The last spur wheel in a small toy's drive turns a vertical shaft at 117 rpm. It carries 40 N·mm in normal running and 110 N·mm when the motor stalls.

Heights are from the floor:

- The shaft is 3.0 mm steel, knurled at its end. It stops at z = 34.7, and nothing may stand above that.
- The mating pinion has 10 teeth of module 0.5, 20°, with a profile shift of +0.3. Its axis is 10.05 mm away, and its teeth reach from z = 31.0 to 35.2. The wheel must turn at a third of its speed.
- Below, the wheel runs on the end of a fixed plastic sleeve, 8.9 mm across, at z = 31.4. It needs 0.1 mm of end play.
- It is greased, and should be quiet.

We need 100,000 a year.

A third of the pinion's speed means 30 teeth. I give them a profile shift of −0.3, which balances the pinion's +0.3 and keeps the standard centre distance of 10.0 mm. The 0.05 mm left over allows for moulding errors.

The room between sleeve and shaft end sets the width: 34.7 − 31.4 − 0.1 = 3.2 mm. At a stall the tooth force is 110 / 7.5 = 14.7 N. The negative shift and the deep gaps leave a tooth 0.75 mm thick at the root, and a force at its tip has a lever of 1.14 mm. With sharp corners the root stress would be 6 × 14.7 × 1.14 / (3.2 × 0.75²) = 56 MPa. Moulded acetal yields at about 65 MPa, which leaves too little for the notch that a sharp corner makes, so I round the roots to a radius of 0.2 mm. The weakest section is then 0.78 mm thick with a lever of 1.01 mm, and the stress falls to 6 × 14.7 × 1.01 / (3.2 × 0.78²) = 46 MPa. Acetal bears that at a stall, and the pinion's tips, 0.27 mm off the root, clear the rounding. It also runs quietly against plastic and grease.

The bore is 2.98 mm, pressed on the knurl, so no key or screw is needed. Both faces are flat. The lower one is a thrust bearing, so the gate lies outside the 8.9 mm circle that touches the sleeve.

CAD program (CadQuery, mm):

```python
"""Output gear. Its lower face is z = 0, which lies 31.5 mm above the floor."""

import math
import cadquery as cq

PRESS = 0.02
DRIVE_SHAFT_D = 3.0
MODULE, SHIFT, BACKLASH, DEDENDUM = 0.5, 0.3, 0.05, 1.45  # the gaps are deep, in modules
OUTPUT_TEETH = 30
OUTPUT_WIDE = 3.2
ROOT_R = 0.2  # at the tooth roots, where a sharp corner would notch the acetal


def half_tooth(teeth, shift, r, module=MODULE, backlash=BACKLASH):
    """Half the angle that an involute tooth of 20 degrees takes up at that radius."""
    pressure = math.radians(20)
    here = math.acos(min(module * teeth / 2 * math.cos(pressure) / r, 1))
    return (math.pi / 2 + 2 * shift * math.tan(pressure) - backlash / module) / teeth + math.tan(pressure) - pressure - math.tan(here) + here


def toothed(teeth, flank_points):
    """The outline of a gear with a tooth on +x, from (radius, half angle) at the root, and at the foot, middle and tip of the flank."""
    def at(n, k, side):
        r, angle = flank_points[n][0], 2 * math.pi * k / teeth + side * flank_points[n][1]
        return r * math.cos(angle), r * math.sin(angle)

    outline = cq.Workplane("XY").moveTo(*at(0, 0, -1))
    for k in range(teeth):
        if k:
            outline = outline.lineTo(*at(0, k, -1))
        outline = (
            outline.lineTo(*at(1, k, -1))
            .threePointArc(at(2, k, -1), at(3, k, -1))
            .lineTo(*at(3, k, 1))
            .threePointArc(at(2, k, 1), at(1, k, 1))
            .lineTo(*at(0, k, 1))
        )
    return outline.close()


def flank_radii(pitch, module, shift, dedendum):
    root, tip = pitch + module * (shift - dedendum), pitch + module * (shift + 1)
    foot = max(root + 0.05, pitch * math.cos(math.radians(20)))
    return root, foot, (foot + tip) / 2, tip


radii = flank_radii(MODULE * OUTPUT_TEETH / 2, MODULE, -SHIFT, DEDENDUM)
flank = [(r, half_tooth(OUTPUT_TEETH, -SHIFT, r)) for r in radii]

gear = toothed(OUTPUT_TEETH, flank).extrude(OUTPUT_WIDE)
# of the upright edges, the two at each root lie nearest the axis
gear = (
    gear.edges("|Z")
    .filter(lambda e: math.hypot(e.Center().x, e.Center().y) < (radii[0] + radii[1]) / 2)
    .fillet(ROOT_R)
)
# the hole that is pressed on a shaft
gear = gear.faces(">Z").workplane(origin=(0, 0, OUTPUT_WIDE)).hole(DRIVE_SHAFT_D - PRESS)

result = gear
```
